This part carries a microscope camera adapter (170 g at most in all) on its photo port, female M28 x 0.75 and 6 mm deep, and guides a sliding lens carrier of 24.45 mm diameter whose 2.5 mm radial pin ends 17 mm from the axis, in the focusing ring's cam groove, and travels 5 mm, centred 14.6 mm above the port face. Measured from that face, a focusing ring of 31 mm bore turns on it above a washer lying at 7.5 mm; a 2 x 6 mm stop pin, 19.1 mm from the axis on the carrier pin's side, stands 2.1 mm above that level; and a collar with an M30 x 0.75 thread from 23.3 mm up and a 28.5 mm register rests on its end at 29.8 mm. It takes 52 N on the stop pin, 1 N m of twist and 0.4 N m of bending from the camera, indoors, and may be at most 50 mm across; 3,000 are made a year.

The fits for carrier, ring and collar must share one axis, so I turn the piece from 6061-T6 tube and cut bore, journal, pilot and end face in one chucking. The metal keeps it light, and black anodising dulls the bore.

The bore is 24.5 mm, for 0.05 mm of play. The journal is 30.9 mm, for 0.1 mm under the ring, which leaves a 3.2 mm wall. The milled slot is 2.7 mm wide and 8.7 mm long with round ends; the carrier's pin has 0.6 mm to spare at each end, so it never acts as the stop.

The flange is 42 mm across and 7.5 mm thick. The stop pin's hole, 1.99 mm for a press fit, goes 4.2 mm deep and leaves 3.3 mm below it and 0.9 mm to the flange's rim; the 52 N push along the rim, not through it.

Reliefs 1.3 mm wide let both threads finish cleanly. The port relief leaves the tube's thinnest wall, 1.2 mm, where 0.4 N m of bending gives only 0.7 MPa.

The model, in build123d:

```python
"""Base. Heights are from the spigot's end, 5 mm below the port face."""

from math import sqrt
from build123d import *

BODY_D = 42
EDGE = 0.2                                      # break on turned edges
LEAD_IN = 0.5                                   # chamfer at thread starts and mouths
PLAY = 0.05                                     # in the collar's register, taken off the pilot
FREE_PLAY = 0.1                                 # the ring's journal and cam, with room for the anodising
CLEAR = 0.2                                     # between pieces that only pass each other
RELIEF_W, RELIEF_DEPTH = 1.3, 0.55              # thread reliefs
PORT_D = 28
PORT_L = 5
BORE = 24.5
FLANGE_H = 7.5
JOURNAL_D = 31                                  # guide tube
NECK_D = 30
NECK_L = 4.5
PILOT_D, PILOT_L = 28.5, 2                      # centres the collar
OVERRUN = 0.5                                   # of the guide slot, past each end of the travel
RING_H = 23
RING_GAP = 0.3
CAM_LEAD = 6
FOCUS_TURN, STOP_R, STOP_DEPTH = 300, 19.1, 2   # arc groove in the ring's lower face, for the stop pin
COLLAR_H = 8
SEAT_DEPTH = 8
FLOOR_T = 1.5
C_FLANGE_FOCAL = 17.526
INSERT_H = 8.4
RATIO = 0.5                                     # 1 - lens-to-sensor distance / focal length, at mid travel
LENS_T = 6.5
LENS_F = 75
LENS_BACK_F = 71.8
CROWN_R = 46.5
APERTURE = 16
LENS_SEAT = 11
FOLLOWER_D = 2.5
FOLLOWER_AT = 8.5                               # above the carrier's foot
STOP_D, STOP_L = 2, 6
TIGHT, REAMER_ROOM = 0.01, 0.3                  # the holes are so much smaller and deeper
WASHER_T = 0.5
TRAVEL = CAM_LEAD * FOCUS_TURN / 360
SLOT_W = FOLLOWER_D + CLEAR
CROWN_SAG = CROWN_R - sqrt(CROWN_R**2 - APERTURE**2 / 4)
FLANGE_Z = PORT_L + FLANGE_H
RING_Z = FLANGE_Z + WASHER_T
STOP_Z = RING_Z + STOP_DEPTH - 2 * CLEAR - STOP_L
COLLAR_Z = RING_Z + RING_H + RING_GAP
FLOOR_Z = COLLAR_Z + COLLAR_H - SEAT_DEPTH
TUBE_Z = FLOOR_Z - FLOOR_T
NECK_Z = TUBE_Z - PILOT_L
SKIRT_Z = NECK_Z - NECK_L
SHOULDER_Z = FLOOR_Z + INSERT_H
LENS_Z = round(SHOULDER_Z + C_FLANGE_FOCAL - LENS_F * (1 - RATIO) + LENS_F - LENS_BACK_F - LENS_T, 1)
CARRIER_Z = LENS_Z + CROWN_SAG - LENS_SEAT
FOLLOWER_Z = CARRIER_Z + FOLLOWER_AT


def half_section(outline):
    """Half section of a turned piece, from its corners: (diameter, z) or (diameter, z, chamfer)."""
    with BuildSketch(Plane.XZ) as section:
        Polygon(*[(d / 2, z) for d, z, *_ in outline], align=None)
        for d, z, *size in outline:
            if size:
                chamfer(section.vertices().sort_by_distance((d / 2, z, 0))[0], size[0])
    return section.sketch


port_relief, neck_relief = PORT_D - 2 * RELIEF_DEPTH, NECK_D - 2 * RELIEF_DEPTH
with BuildPart() as base:
    revolve(half_section([
        (BORE, 0, EDGE), (PORT_D, 0, LEAD_IN), (PORT_D, PORT_L - RELIEF_W),
        (port_relief, PORT_L - RELIEF_W), (port_relief, PORT_L),
        (BODY_D, PORT_L, EDGE), (BODY_D, FLANGE_Z, EDGE), (JOURNAL_D - FREE_PLAY, FLANGE_Z),
        (JOURNAL_D - FREE_PLAY, SKIRT_Z - RELIEF_W, EDGE), (neck_relief, SKIRT_Z - RELIEF_W), (neck_relief, SKIRT_Z),
        (NECK_D, SKIRT_Z), (NECK_D, NECK_Z, LEAD_IN), (PILOT_D - PLAY, NECK_Z), (PILOT_D - PLAY, TUBE_Z, EDGE),
        (BORE, TUBE_Z, EDGE)]), Axis.Z)
    # Guide slot: it keeps the follower from turning
    with BuildSketch(Plane.YZ), Locations((0, FOLLOWER_Z)):
        SlotCenterToCenter(TRAVEL + 2 * OVERRUN, SLOT_W, rotation=90)
    extrude(amount=JOURNAL_D, mode=Mode.SUBTRACT)
    with Locations((STOP_R, 0, FLANGE_Z)):
        Hole((STOP_D - TIGHT) / 2, FLANGE_Z - STOP_Z + REAMER_ROOM)

result = base.part
```
